- Needed: 3,000 a year, to close the filler of a spray drone's tank by a gloved hand and carry its air valve.
- Datum: z = 0 on top of the flange at the neck's foot, on the filler's axis.
- Neck: 107.8 mm outside, 102 mm bore, rim at z = 40. Its thread ridge is 112 mm across, 1.7 mm wide at the crest, 6 mm in pitch, right-hand, three turns from z = 19.
- Seal: foam ring, 102 x 114 x 4 mm, tight when squeezed by 30%, which takes 3 N m.
- Valve: M12 x 1.5 thread, 10 mm long, 34 mm head, O-ring 12 x 1.5 under an 18.5 mm shoulder; lock nut 17 mm across flats and 5 mm high.
- Tether: a loose ring on the neck's flange, up to z = 2, and a strap, 12 x 2 mm, that runs outward from the valve over the cap.
- Exposed to pesticides and sun.

PP resists the chemicals and moulds well. Plain PP turns brittle in the sun, so the cap needs a UV-stabilised grade, coloured with carbon black. The skirt is 118 mm across, and its mouth stops 0.6 mm above the tether's ring. Six hollow lobes bring the grip to 134 mm, so 3 N m needs only 22 N on each of two opposite sides.

The inner floor lies at z = 42.8. That leaves 2.8 mm over the rim for the 4 mm seal, a squeeze of 30%. The thread has 0.6 mm of play a side. It is cut on a lathe after moulding, which spares the mould an unscrewing core. It runs out into a relief 7.5 mm wide, which also holds the seal.

A hollow boss in the middle has a 4 mm seat for the valve, a recess for its O-ring and room for the nut below. It stands 5 mm above the roof, so the strap passes 1 mm over the four ribs, which are 4 mm high. Two windows, 32 x 6 mm, pierce the skirt below the thread.

The part in build123d (millimetres):

```python
"""Filler cap. z = 0 at its mouth, 2.6 mm above the brief's datum; NECK_TOP and CAP_Z are heights over a level 130 mm below that datum."""

import functools
from math import radians, tan
from build123d import *

DRAFT = 0.6  # least draft of the mouldings, degrees
THREAD_PITCH = 7
THREAD_ANGLE = 60
NECK_D = 112
NECK_PITCH = 6
NECK_TOP = 170
NECK_DEPTH, NECK_CREST, NECK_PLAY, NECK_THREAD_L = 2, 1.7, 0.6, 21
CAP_Z, CAP_H, CAP_D, CAP_WALL = 132.6, 43.2, 118, 3
CAP_GRIP_Z, CAP_GRIP_D, CAP_LOBES, LOBE_W, LOBE_WALL = 20, 134, 6, 26, 2
CAP_WINDOW, CAP_WINDOW_Z = (32, 6), 8
CAP_RIBS, CAP_RIB, CAP_RIB_R, CAP_RIB_H, CAP_RIB_LEAN = 4, (22, 4), 43, 4, 15  # they pass under the tether's strap
VENT_D = 12
VENT_Z = CAP_H + CAP_RIB_H + 1
VENT_BOSS, VENT_WELL, VENT_SEAT_T = 32, 26, 4  # the boss is hollow for the nut
VENT_GLAND = (16, 1.2)
CAP_RELIEF = (NECK_D + 2 * NECK_PLAY + 0.2, 7.5)
UP = (Align.CENTER, Align.CENTER, Align.MIN)


def slope(angle):
    return tan(radians(angle))


def post(d, height, draft=DRAFT, mode=Mode.ADD):
    """A round boss or hole that narrows with height; a negative draft widens it."""
    Cone(d / 2, d / 2 - height * slope(draft), height, align=UP, mode=mode)


def turned(points, plane=Plane.XZ):
    """The half section of a round piece."""
    with BuildSketch(plane) as section:
        Polygon(*points, align=None)
    return section.sketch


def helical_groove(floor_r, mouth_r, floor_w, start, turns, pitch=THREAD_PITCH):
    """The turns of a right-hand thread's groove, or of its ridge, about z; its middle passes +x at z = start."""
    mouth_w = floor_w + 2 * abs(mouth_r - floor_r) * slope(THREAD_ANGLE / 2)
    section = turned([(floor_r, -floor_w / 2), (mouth_r, -mouth_w / 2), (mouth_r, mouth_w / 2), (floor_r, floor_w / 2)]).face()
    one_turn = Solid.sweep(section, Edge.make_helix(pitch, pitch, floor_r), is_frenet=True)
    return [Pos(0, 0, start + k * pitch) * one_turn for k in range(turns)]


def thread_relief(d, start, end, depth):
    """The relief behind an inside thread of that depth. The thread runs out on a chamfer of 45 degrees, which leaves it no feather edge"""
    r, reach = d / 2, depth + 0.5
    with BuildPart() as relief:
        revolve(turned([(0, start - reach), (r - reach, start - reach), (r, start), (r, end), (0, end)]), Axis.Z)
    return relief.part


def cap_windows(reach):
    """The two openings in the cap's skirt, out to reach."""
    windows = []
    for plane in (Plane.YZ, Plane.YZ.rotated((0, 0, 180))):
        with BuildPart() as window:
            with BuildSketch(plane.offset(NECK_D / 2 - 5)):
                with Locations((0, CAP_WINDOW_Z)):
                    SlotOverall(*CAP_WINDOW)
            extrude(amount=reach - NECK_D / 2 + 5, taper=-1)
        windows.append(window.part)
    return windows


@functools.cache
def filler_cap_moulding():
    r, bore, top = CAP_D / 2, NECK_D / 2 + NECK_PLAY, CAP_H
    minor = bore - NECK_DEPTH
    proud, high = CAP_GRIP_D / 2 - r, CAP_H - CAP_GRIP_Z - 3
    with BuildPart() as cap:
        revolve(turned([(0, top), (r - 2.3, top), (r - 0.3, top - 2), (r, CAP_GRIP_Z), (r - 0.3, 0), (bore + 0.35, 0), (bore + 0.15, CAP_GRIP_Z - 1), (minor + 0.1, CAP_GRIP_Z), (minor - 0.1, top - CAP_WALL), (0, top - CAP_WALL)]), Axis.Z)
        with BuildSketch(Plane.XY.offset(CAP_GRIP_Z)):
            with PolarLocations(r, CAP_LOBES, 90):
                RectangleRounded(2 * proud, LOBE_W, 3.5)
        extrude(amount=high, taper=1)
        with BuildPart(mode=Mode.SUBTRACT):  # the lobes are cored from below
            with BuildSketch(Plane.XY.offset(CAP_GRIP_Z)):
                with PolarLocations(r, CAP_LOBES, 90):
                    RectangleRounded(2 * (proud - LOBE_WALL), LOBE_W - 2 * LOBE_WALL, 3.5 - LOBE_WALL)
            extrude(amount=high - LOBE_WALL, taper=1)
            with Locations((0, 0, CAP_GRIP_Z)):
                post(CAP_D, high, -DRAFT, Mode.SUBTRACT)
        with Locations((0, 0, CAP_GRIP_Z)):
            Cone(minor + 0.1, minor - 0.1, top - CAP_WALL - CAP_GRIP_Z, align=UP, mode=Mode.SUBTRACT)
        with BuildSketch(Plane.XY.offset(top)):
            with PolarLocations(CAP_RIB_R, CAP_RIBS, 45):
                SlotOverall(*CAP_RIB)
        extrude(amount=CAP_RIB_H, taper=CAP_RIB_LEAN)
        with Locations((0, 0, top)):
            post(VENT_BOSS, VENT_Z - top, 5)
        with Locations((0, 0, top - CAP_WALL)):
            post(VENT_WELL, VENT_Z - VENT_SEAT_T - top + CAP_WALL, 5, Mode.SUBTRACT)
        with Locations((0, 0, VENT_Z - VENT_SEAT_T)):
            post(VENT_D + 0.3, VENT_SEAT_T, -1, Mode.SUBTRACT)
        with Locations((0, 0, VENT_Z - VENT_GLAND[1])):
            post(*VENT_GLAND, -1, Mode.SUBTRACT)
        add(cap_windows(r + 1), mode=Mode.SUBTRACT)
    return cap.part


def cap_groove():
    """Floor radius and width of the cap's thread groove, and z where it passes +x with the seal squeezed."""
    return NECK_D / 2 + NECK_PLAY, NECK_CREST, round(NECK_TOP - NECK_THREAD_L - CAP_Z + NECK_PLAY * slope(THREAD_ANGLE / 2), 1)


(major, width, start), floor = cap_groove(), CAP_H - CAP_WALL
with BuildPart() as cap:
    add(filler_cap_moulding())
    add(thread_relief(CAP_RELIEF[0], floor - CAP_RELIEF[1], floor, NECK_DEPTH), mode=Mode.SUBTRACT)
    for turn in helical_groove(major, major - NECK_DEPTH - 0.3, width, start, 3, NECK_PITCH):
        add(turn, mode=Mode.SUBTRACT)

result = cap.part
```
